Behind a robot's base, the cables come in through a removable panel. We need the housing between panel and base.

Measure from the base's centre line and from the pedestal's top face, which lies just below. The base's rear face lies 292 mm behind the base's axis and is 330 mm wide, from 8 to 165 mm up. It has a cable opening 310 mm wide, from 18 to 155 mm up, with 28 mm corners. In the metal at these corners are M5 threads at x = ±152 mm, 22 and 152 mm up. The base's earth terminal stands 6 mm out of the face at x = 0, 136 mm up. The panel is 344 x 168 mm, with its lower edge 3 mm up, and has screw holes at the same four places. Sockets and a small circuit board reach 18 mm in from the panel's inner face. Leave at least 30 mm behind them, since leads up to 18 mm thick turn there.

Plugging and unplugging is the only load. Dust and spatter fly about, and some of the leads carry 220 V. 400 pieces a year.

An open tray does this: a front wall against the base, four sides, and the panel as its lid. It is 2 mm DC01 sheet, laser cut, folded and welded at the corners, because nothing but plug forces acts on it and standoffs on the four M5 threads can carry the panel directly.

Outside it measures 344 x 168 mm, to match the panel. It is 56 mm deep, which leaves 56 − 2 − 18 = 36 mm behind the sockets. The front wall has a 270 x 114 mm window with 15 mm corners. That lies inside the base's opening and leaves metal round the four 5.5 mm screw holes.

The inside bend radius is 2 mm. Top and bottom run the full width and cover the ends of the side walls, with a 0.5 mm gap, but only from 6 mm behind the base's face. Nearer the base, the bend reliefs alone would leave a hole of 5 x 6 mm at each end of the top, through which spatter could drop into the box, and dust would get in by the 0.5 mm seams. So all four corners, reliefs and seams alike, are welded shut before painting. Copper held inside the corner backs the weld in the reliefs, and the seams are ground flat at the rim, where the panel lies.

Paint would also part the tray from the earthed base. On the inside, a 12 mm circle round each screw hole is therefore masked and stays bare. There the steel standoffs press on bare metal, and they earth the tray through the base's threads, which must be free of paint too.

The part in OpenSCAD (millimetres):

```openscad
// Connector box.

$fn = 96;
eps = 0.01;

M5_CLEARANCE = 5.5;

NECK_BACK = 292;
BOX_SCREWS = [for (x = [-152, 152], z = [22, 152]) [x, z]];
BOX_HALF = 172;
BOX_LOW = 3;
BOX_HIGH = 171;
BOX_DEPTH = 56;
BOX_T = 2;
PANEL_Y = NECK_BACK + BOX_DEPTH;
BOX_OPENING = [-135, 135, 30, 144];
OPENING_R = 15;

flat = 2 * BOX_T + 1;

// A rectangle with its two front corners rounded.
module section(u0, u1, front, back, radius) {
    hull() {
        for (u = [u0 + radius, u1 - radius])
            translate([u, front + radius]) circle(radius);
        translate([u0, back - 1]) square([u1 - u0, 1]);
    }
}

// The box as a solid block, rounded along its front edges and set in by inset.
module block(inset, back) {
    front = NECK_BACK + inset;
    radius = 2 * BOX_T - inset;
    intersection() {
        linear_extrude(BOX_HIGH + BOX_LOW)
            section(inset - BOX_HALF, BOX_HALF - inset, front, back, radius);
        rotate([0, -90, 0])
            linear_extrude(2 * BOX_HALF + 2, center = true)
                section(BOX_LOW + inset, BOX_HIGH - inset, front, back, radius);
    }
}

// fills the bend reliefs at the four corners, flush with the bends
module weld() {
    for (x = [-BOX_HALF, BOX_HALF - flat], z = [BOX_LOW, BOX_HIGH - flat])
        translate([x, NECK_BACK, z]) cube([flat, 3 * BOX_T, flat]);
}

// Cuts an (x, z) profile through the front wall.
module through_front() {
    translate([0, NECK_BACK + BOX_T + eps, 0])
        rotate([90, 0, 0])
            linear_extrude(BOX_T + 2 * eps) children();
}

module tray() {
    difference() {
        block(0, PANEL_Y);
        difference() {
            block(BOX_T, PANEL_Y + eps);
            weld();
        }
        through_front()
            offset(r = OPENING_R) offset(delta = -OPENING_R)
                translate([BOX_OPENING[0], BOX_OPENING[2]])
                    square([BOX_OPENING[1] - BOX_OPENING[0], BOX_OPENING[3] - BOX_OPENING[2]]);
        // inside, a 12 mm circle round each stays free of paint, for the earth
        through_front()
            for (p = BOX_SCREWS) translate(p) circle(d = M5_CLEARANCE);
    }
}

tray();
```
